By turning in its bore, this part steers oil to either end of a model dumper's lift cylinder. At rest it shuts both lines, so that the bed stays up. Depths are from the bore's mouth.

- Aluminium bore 7.0 mm, 12 deep, lead-in 0.7 long. Its blind end is the return to the tank.
- Around the bore at depth 7: pressure port, 2.5 mm, on one side; a plugged hole, 2.5 mm, opposite; the two cylinder ports, 1.6 mm, at right angles to these.
- Oil at up to 1 MPa. An O-ring of 5 x 1 mm keeps it in.
- A servo turns it 45 degrees each way with 40 N mm. Its 3.9 mm spline reaches from 5.0 to 1.8 outside the mouth. Free radius there: 5.3 mm.
- 300 a year.

The part is a spool with two flats, turned from brass C360 and ground to 6.99 mm, because the gap to the bore is all that holds the bed.

The flats are 4 mm apart. One, 3 mm long, faces the pressure port; the other runs on to the spool's end and opens to the return. At rest the round lands between them overlap the cylinder ports by 1.3 mm. Turned 45 degrees, each flat opens a way about 1 mm wide to one port, and turned the other way they change over.

Oil on the pressure flat pushes the spool sideways with 3 x 5.7 x 1 = 17 N. At a friction of 0.15 that costs 9 N mm, so the servo has plenty left for the seal.

The O-ring's groove lies 2.3 mm in, behind the lead-in. Outside, a 9 mm head takes the spline in a 3.9 mm hole, and an M2 set screw locks it.

The part in FreeCAD (millimetres):

```python
"""Valve rotor. z runs outward along the bore, whose mouth is at z = 16: depth 7 is z = 9."""

import FreeCAD as App
import Part
from FreeCAD import Vector

Y = Vector(0, 1, 0)
Z = Vector(0, 0, 1)
MANIFOLD_T = 16
VALVE_D = 7
VALVE_FLATS = 4
PRESSURE_AT = 9
ROTOR_AT, ROTOR_L, ROTOR_SEAL, ROTOR_SCREW_Z, SPLINE_D, SPLINE_DEPTH = 5.5, 20.8, 12.4, 19, 3.9, 3.4
GROOVE_W, GROOVE_DEPTH = 1.3, 0.8  # for O-rings of 1 mm cord


def grooved(r, z):
    """The corners of an O-ring groove that starts at z in a diameter of radius r."""
    return [(r, z), (r - GROOVE_DEPTH + 0.02, z), (r - GROOVE_DEPTH + 0.02, z + GROOVE_W), (r, z + GROOVE_W)]


ROTOR_R = VALVE_D / 2 - 0.005  # ground close: the shut valve holds the bed
VALVE_ROTOR = [(ROTOR_R - 0.3, ROTOR_AT), (ROTOR_R, ROTOR_AT + 0.3), *grooved(ROTOR_R, ROTOR_SEAL),
               (ROTOR_R, MANIFOLD_T - 1), (3.2, MANIFOLD_T - 1), (3.2, MANIFOLD_T + 0.2), (4.5, MANIFOLD_T + 0.2), (4.5, ROTOR_L - 0.3), (4.2, ROTOR_L)]


def block(xs, ys, zs):
    return Part.makeBox(*(abs(b - a) for a, b in (xs, ys, zs)), Vector(min(xs), min(ys), min(zs)))


def turn(section):
    """Revolves a half section about the z axis."""
    points = [(0, section[0][1])] + section + [(0, section[-1][1])]
    wire = Part.makePolygon([Vector(r, 0, z) for r, z in points + points[:1]])
    return Part.Face(wire).revolve(Vector(0, 0, 0), Z, 360)


def hole(at, way, d, depth):
    return Part.makeCylinder(d / 2, depth, at, way)


ROTOR_FLATS = [(-1, (PRESSURE_AT - 1.5, PRESSURE_AT + 1.5)), (1, (ROTOR_AT - 0.5, PRESSURE_AT + 1.5))]  # pressure, return

rotor = turn(VALVE_ROTOR)
for s, zs in ROTOR_FLATS:
    rotor = rotor.cut(block((s * VALVE_FLATS / 2, s * VALVE_D), (-VALVE_D, VALVE_D), zs))
rotor = rotor.cut(hole(Vector(0, 0, ROTOR_L), -Z, SPLINE_D, SPLINE_DEPTH))
rotor = rotor.cut(hole(Vector(0, 0, ROTOR_SCREW_Z), Y, 2, 5))

result = rotor
Part.show(result)
```
